- Leads up to 60 fibre cords of 3 mm from a trough into a slit tube, on radii of 30 mm or more, and stops the tube from shrinking.
- Datum: the tube's upper end on its axis; y to the back, z up.
- Tube: bore 43.4 mm, wall 0.5 mm, slit at the front. An outside lip holds its groove at z −13.
- Trough: floor face at y 32.6, side walls at x ±41.6. Shelf at z −10.35 with a 52 mm gap, open to the front.
- The floor is 3 mm thick. Two notches at x ±28.3 to ±32.3 reach 7.3 mm above the shelf.
- Cover: inner face an arc of 56.9 mm radius, foremost at y −26.5.
- Cords enter from the front with 12 mm plugs on.
- Slides in from the front; released by hand from behind the floor. Bears 30 N down or forwards.
- 0 to 50 °C, self-extinguishing; 10,000 a year.

Funnel, spigot and latch are one PVC injection moulding. The funnel has a 33 mm radius and spans the trough from wall to wall. Its 40.4 mm throat is 33% full with 60 cords.

The spigot is 44 mm across at the top, slightly over the tube's bore, so the tube springs onto it. It is 18 mm long and so passes the lip at z −13, where the tube must not shrink. A front mouth, 16 mm wide at its foot and over 14 mm at the top, lets the plugs through.

Two 2 mm legs stand on the shelf and run back as prongs. Their barbs catch 1.1 mm behind the floor; 30 N forwards gives 15 / (1.1 x 7) = 2 MPa on each. The notches leave 1.7 mm inside the prongs, enough to pinch them free.

The mould opens along the tube's axis. The prongs stand out behind the funnel, so it needs no slide.

CAD program (FreeCAD, mm):

```python
"""Tube holder."""

from math import atan, cos, radians, sin, sqrt, tan

import FreeCAD as App
import Part
from FreeCAD import Vector

DRAFT, PLAY = 0.5, 0.3
FAR = 150  # reach of cutting bodies
WALL = 3
ARCH_R = 36
RIM_R, DROP, HALF = 79, 49, 45  # side walls: free edge, straight outlet, outside
LIP_T = 1.2
COVER_T = 2.5
CROWN_R = 101
DOME_HALF = 44
PITCH = 6
FLANK_RUN = 0.15
TUBE_Y, SEATED_RINGS = -72, 2
HOLDER_T, FUNNEL_R, MOUTH = 2.5, 33, 16  # the funnel keeps the fibre above R30
SPIGOT_D, SPIGOT_T, SPIGOT_L = 44, 1.8, 18  # 0.6 over the tube's bore, which springs onto it
TIP_T, TIP_L = 1, 4
LEG_X, LEG_T, LEG_FRONT = 31, 2, 5
PRONG_L, PRONG_H, PRONG_NOSE, BARB_L, BARB_H = 13, 7, 3, 6, 1.4
SLOPE = tan(radians(DRAFT))
LEAN = DROP * SLOPE
OUTLET_HALF = HALF - LEAN - WALL
SHOULDER_R = RIM_R + COVER_T
DOME_R = (DOME_HALF**2 + (CROWN_R - SHOULDER_R) ** 2) / (2 * (CROWN_R - SHOULDER_R))
FORK_Z = WALL - DROP
TUBE_TOP = LIP_T - DROP + FLANK_RUN + SEATED_RINGS * PITCH
THROAT_R = SPIGOT_D / 2 - SPIGOT_T
HOLDER_BACK, HOLDER_FOOT = -ARCH_R - WALL - LEAN - TUBE_Y, FORK_Z - TUBE_TOP


def polygon(points):
    """Closed wire through the points."""
    return Part.makePolygon(points + points[:1])


def arc(start, end, radius):
    """Arc in the XZ plane that bulges to the left of the way from start to end."""
    chord = end - start
    sagitta = radius - sqrt(radius**2 - (chord.Length / 2) ** 2)
    left = Vector(-chord.z, 0, chord.x).normalize()
    return Part.Arc(start, (start + end) * 0.5 + left * sagitta, end).toShape()


def under_funnel(inset):
    """All that lies below the funnel: at 0 up to the fibre's face, at HOLDER_T up to its underside."""
    r, rim = FUNNEL_R - inset, THROAT_R + FUNNEL_R
    start, end = Vector(rim - r, 0, 0), Vector(rim, 0, r)
    border = Part.makePolygon([end, Vector(FAR, 0, r), Vector(FAR, 0, -FAR), Vector(0, 0, -FAR), Vector(0, 0, 0), start])
    profile = Part.Wire([arc(start, end, r)] + border.Edges)
    return Part.Face(profile).revolve(Vector(0, 0, 0), Vector(0, 0, 1), 360)


def behind_holder():
    """The room behind the funnel and above the prongs, whose noses slope down to find the notches."""
    top, end = HOLDER_FOOT + PRONG_H, HOLDER_BACK + PRONG_L
    profile = polygon([
        Vector(-FAR, HOLDER_BACK, top),
        Vector(-FAR, end - PRONG_NOSE, top),
        Vector(-FAR, end + PRONG_NOSE, top - PRONG_NOSE),
        Vector(-FAR, FAR, top - PRONG_NOSE),
        Vector(-FAR, FAR, top + FAR),
        Vector(-FAR, HOLDER_BACK - FAR * SLOPE, top + FAR),
    ])
    return Part.Face(profile).extrude(Vector(2 * FAR, 0, 0))


# A funnel leads the cords from the trough's whole width into a spigot, on which the tube can't lap or shrink out of the fork
rim, tip = THROAT_R + FUNNEL_R, SPIGOT_D / 2 - 2 * SPIGOT_L * SLOPE
throat, funnel_end = Vector(THROAT_R, 0, 0), Vector(rim, 0, FUNNEL_R)
under_start, under_end = Vector(THROAT_R + HOLDER_T, 0, 0), Vector(rim, 0, FUNNEL_R - HOLDER_T)
spigot_top = Vector(SPIGOT_D / 2, 0, 0)
bore_end = Vector(THROAT_R + SPIGOT_L * SLOPE, 0, TIP_L - SPIGOT_L)

# Both edges of the tip are rounded
round_r = 0.4 * TIP_T
round_z = round_r - SPIGOT_L
flank = atan(2 * SLOPE)
outer_mid = Vector(tip + 2 * round_r * SLOPE - round_r / cos(flank), 0, round_z)
outer_start = outer_mid + Vector(cos(flank), 0, -sin(flank)) * round_r
outer_end = Vector(outer_mid.x, 0, -SPIGOT_L)
bore_mid = arc(Vector(tip - TIP_T, 0, -SPIGOT_L), bore_end, FUNNEL_R).Curve.Center
inner_mid = Vector(bore_mid.x - sqrt((FUNNEL_R - round_r) ** 2 - (round_z - bore_mid.z) ** 2), 0, round_z)
inner_start = Vector(inner_mid.x, 0, -SPIGOT_L)
inner_end = bore_mid + (inner_mid - bore_mid) * (FUNNEL_R / (FUNNEL_R - round_r))

section = Part.Wire([
    arc(throat, funnel_end, FUNNEL_R),
    Part.makeLine(funnel_end, under_end),
    arc(under_start, under_end, FUNNEL_R - HOLDER_T),
    Part.makeLine(under_start, spigot_top),
    Part.makeLine(spigot_top, outer_start),
    arc(outer_start, outer_end, round_r),
    Part.makeLine(outer_end, inner_start),
    arc(inner_start, inner_end, round_r),
    arc(inner_end, bore_end, FUNNEL_R),
    Part.makeLine(bore_end, throat),
])
holder = Part.Face(section).revolve(Vector(0, 0, 0), Vector(0, 0, 1), 360)
holder = holder.rotated(Vector(0, 0, 0), Vector(0, 0, 1), -90)  # the seam falls in the mouth

# Sides and front narrow downwards from the funnel's rim
dome_y, dome_r = DOME_R - CROWN_R - TUBE_Y, DOME_R - COVER_T - PLAY
low, high = (-FAR - FUNNEL_R) * SLOPE, (FAR - FUNNEL_R) * SLOPE
sides = Part.Face(polygon([
    Vector(-OUTLET_HALF - low, -FAR, -FAR),
    Vector(OUTLET_HALF + low, -FAR, -FAR),
    Vector(OUTLET_HALF + high, -FAR, FAR),
    Vector(-OUTLET_HALF - high, -FAR, FAR),
])).extrude(Vector(0, 2 * FAR, 0))
dome = Part.makeCone(dome_r + low, dome_r + high, 2 * FAR, Vector(0, dome_y, -FAR))
holder = holder.common(sides).common(dome)

# Cords are laid in through the mouth, behind the tube's slit
mouth_top = MOUTH / 2 - (SPIGOT_L + FUNNEL_R) * tan(radians(2 * DRAFT))
mouth = Part.Face(polygon([
    Vector(-MOUTH / 2, 0, -SPIGOT_L),
    Vector(MOUTH / 2, 0, -SPIGOT_L),
    Vector(mouth_top, 0, FUNNEL_R),
    Vector(-mouth_top, 0, FUNNEL_R),
])).extrude(Vector(0, -FAR, 0))
holder = holder.cut(mouth)

# Two legs stand on the fork; their prongs latch behind the floor, and are pinched together to free them
inner, outer, barb, end = LEG_X - LEG_T / 2, LEG_X + LEG_T / 2, HOLDER_BACK + WALL + PLAY, HOLDER_BACK + PRONG_L
leg_h = FUNNEL_R - HOLDER_FOOT
foot = polygon([
    Vector(inner, -LEG_FRONT, HOLDER_FOOT),
    Vector(outer, -LEG_FRONT, HOLDER_FOOT),
    Vector(outer, barb, HOLDER_FOOT),
    Vector(outer + BARB_H, barb, HOLDER_FOOT),
    Vector(outer + BARB_H, barb + 1, HOLDER_FOOT),
    Vector(outer, barb + BARB_L, HOLDER_FOOT),
    Vector(outer, end, HOLDER_FOOT),
    Vector(inner, end, HOLDER_FOOT),
])
head = foot.makeOffset2D(leg_h * SLOPE, join=2).translated(Vector(0, 0, leg_h))
leg = Part.makeLoft([foot, head], True)
legs = leg.fuse(leg.mirror(Vector(0, 0, 0), Vector(1, 0, 0))).common(under_funnel(HOLDER_T / 2))

result = holder.fuse(legs).cut(behind_holder())
Part.show(result)
```
